A small camera reads a line on the floor ahead of a warehouse robot. It needs a holder at the robot's nose.

Measured from the base centre, x rearward and z up from the floor: a 2 mm deck plate ends in a blunt point 56 mm wide at x −298, with its top at z 271. Two 3.4 mm holes go through it at x −280, y ±13. The camera is a 36 mm square board unit of 25 g with two M3 threads 28 mm apart across the robot. The middle of its back belongs at x −301, y 0, z 236, and it looks forward and down at 45°. It must not shift when the robot brakes. One per robot, 20 robots a year.

The camera hangs 35 mm below the deck plate's top and is tilted, so a sheet part would need two accurate bends. Printed in black PA12, the bracket is one piece and comes out at the right angle; 25 g is no load for nylon.

A foot 36 × 42 mm and 6 mm thick lies on the plate over its two holes. From its front edge a stem 20 mm wide and 7.5 mm thick goes down past the plate's point with 0.5 mm of air. Even with loose screws the camera can't twist far: an M3 screw has 0.4 mm of play in the two 3.4 mm holes together, and at 13 mm from the middle that is 1.8°. The stem doesn't reach the plate before the screws stop it. The stem runs into a 4 mm pad, 18 × 38 mm, set at 45°, with 3.4 mm holes 28 mm apart. The pad is narrower than the camera in the other direction, which leaves the rest of the camera's back free.

The stem ends inside the pad, at z 241.5, where its lower front edge lies 0.35 mm behind the pad's face. If it went down 1 mm further, the edge would stick out 0.35 mm through the face, and the camera would sit on that ridge, about 1.3° off its angle.

The model, in build123d:

```python
"""Camera bracket. Sits on the point of the deck plate and hangs the line camera below it."""

from build123d import *

Z = Vector(0, 0, 1)


def grid(us, vs):
    return [(u, v) for u in us for v in vs]


def both(value):
    return (-value, value)


CLEAR = {3: 3.4, 4: 4.5, 5: 5.5, 6: 6.6, 8: 9}  # clearance holes, ISO 273 medium
DECK_PLATE = [(-298, 28), (-172, 180), (-82, 180)]  # the right half of its outline
DECK_PLATE_Z, DECK_PLATE_T = 269, 2
BRACKET_SCREWS = grid([-280], both(13))
BRACKET_T = 6
LINE_CAMERA = Pos(-301, 0, 236) * Rot(0, -135, 0)  # it looks at the floor ahead
LINE_CAMERA_SCREWS = grid([0], both(14))
FOOTED = (Align.CENTER, Align.CENTER, Align.MIN)
CUT = Mode.SUBTRACT


def at_z(z, points):
    return [(x, y, z) for x, y in points]


def facing(points, out):
    return [Plane(origin=point, z_dir=out).location for point in points]


def holes(points, d, depth, out=Z):
    """Holes into a face that looks along out."""
    with Locations(*facing(points, -out)):
        Cylinder(d / 2, depth, align=FOOTED, mode=CUT)


def block(xs, ys, zs, mode=Mode.ADD):
    with Locations((min(xs), min(ys), min(zs))):
        Box(*(max(span) - min(span) for span in (xs, ys, zs)), align=(Align.MIN,) * 3, mode=mode)


def patch(us, vs, radius=0, mode=Mode.ADD):
    """A rectangle in a sketch, from its edges."""
    with Locations(((us[0] + us[1]) / 2, (vs[0] + vs[1]) / 2)):
        size = abs(us[1] - us[0]), abs(vs[1] - vs[0])
        RectangleRounded(*size, radius, mode=mode) if radius else Rectangle(*size, mode=mode)


top, tip = DECK_PLATE_Z + DECK_PLATE_T, DECK_PLATE[0][0]
with BuildPart() as bracket:
    with BuildSketch(Plane.XY.offset(top)):
        patch((tip - 8, tip + 28), both(21), 6)
    extrude(amount=BRACKET_T)
    block((tip - 8, tip + 8), both(7), (top, top + 14))
    block((tip - 8, tip - 0.5), both(10), (LINE_CAMERA.position.Z + 5.5, top))  # ends behind the pad's face, so that the camera lies flat
    with BuildSketch(Plane(LINE_CAMERA)):
        RectangleRounded(18, 38, 4)
    extrude(amount=-4)
    holes(at_z(top + BRACKET_T, BRACKET_SCREWS), CLEAR[3], BRACKET_T)
    with Locations(LINE_CAMERA):
        holes(at_z(0, LINE_CAMERA_SCREWS), CLEAR[3], 4)

result = bracket.part
```
